Design the metal centre of a caster wheel for a 15 t cart. Eight go into each cart, so 320 a year.

- A polyurethane tread is bonded round it, 250 mm inside diameter and 100 mm wide.
- It turns on two ball bearings, 110 mm outside and 27 mm wide, flush with the wheel's faces. A spacer of 46 mm separates their inner rings.
- The outer rings turn with the wheel and must not creep.
- Usual worst load is 29 kN. Crossing a step at creep speed may put 124 kN on one wheel.
- Speed is below 30 rpm when driving straight.
- Neighbouring wheels and fork legs are 8 mm away, so nothing may stand out past the 100 mm width.
- Concrete floor with grit and some oil.

At 320 a year, a sand casting puts rim, web and hub where they're needed without turning away a solid disc. At 124 kN the two bearing seats see 124,000 / (110 x 54) = 21 MPa, which any cast iron bears. The rim has it harder: it stands 37 mm out past the web on each side, so 46 kN bends each overhang on an arm of 18.5 mm. Taken by about 100 mm of the rim's length, 20.6 thick at the web, that makes 46,000 x 18.5 / (100 x 20.6^2 / 6) = 120 MPa, in tension under the tread. Grey iron breaks at 150 to 200 MPa in such a wall, and without warning, which is too close for a blow on a step. So the core is cast in ductile iron EN-GJS-400-15, which yields at about 250 MPa and bends before it breaks.

Rim and hub walls are 18 thick at the faces, joined by a 26 mm web in the middle of the width. The pockets have 4 degrees of draft and 10 mm root fillets, so the pattern draws and the corners don't concentrate stress.

The bearing seats are bored to 109.96, a light press that stops the outer rings from creeping. Between them a 98 mm bore leaves a shoulder 6 high and 46 long, matching the inner spacer. The core is turned in two chuckings, and the bonding surface and seats are masked from paint.

The part in CadQuery (millimetres):

```python
"""Caster wheel core."""

import math
import cadquery as cq

CASTER_W = 100
CORE_FILLET = 10
P7 = 0.04
CASTER_CORE_D, CASTER_RIM_D, CASTER_HUB_D, CASTER_WEB, CASTER_DRAFT = 250, 214, 146, 26, 4
BALL_OD = 110
BALL_W = 27
BALL_SHOULDER = 98


def wheel_blank(d, width, rim_d, hub_d, web, draft):
    """Rim, web and hub of a cast core."""
    depth = (width - web) / 2
    lean = depth * math.tan(math.radians(draft))
    pocket = (
        cq.Workplane("XZ")
        .polyline([
            (hub_d / 2 + lean, web / 2),
            (rim_d / 2 - lean, web / 2),
            (rim_d / 2, width / 2),
            (hub_d / 2, width / 2),
        ])
        .close()
        .revolve(360, (0, 0, 0), (0, 1, 0))
        .faces("<Z")
        .edges("%CIRCLE")
        .fillet(CORE_FILLET)
    )
    return (
        cq.Workplane("XY")
        .circle(d / 2)
        .extrude(width / 2, both=True)
        .cut(pocket)
        .cut(pocket.mirror("XY"))
    )


core = wheel_blank(CASTER_CORE_D, CASTER_W, CASTER_RIM_D, CASTER_HUB_D, CASTER_WEB, CASTER_DRAFT)
core = core.faces(">Z").workplane(origin=(0, 0, 0)).hole(BALL_SHOULDER)
for side in (">Z", "<Z"):
    core = core.faces(side).workplane(origin=(0, 0, 0)).circle((BALL_OD - P7) / 2).cutBlind(-BALL_W)
core = core.faces(">Z or <Z").edges(cq.selectors.RadiusNthSelector(0)).chamfer(1)

result = core
```
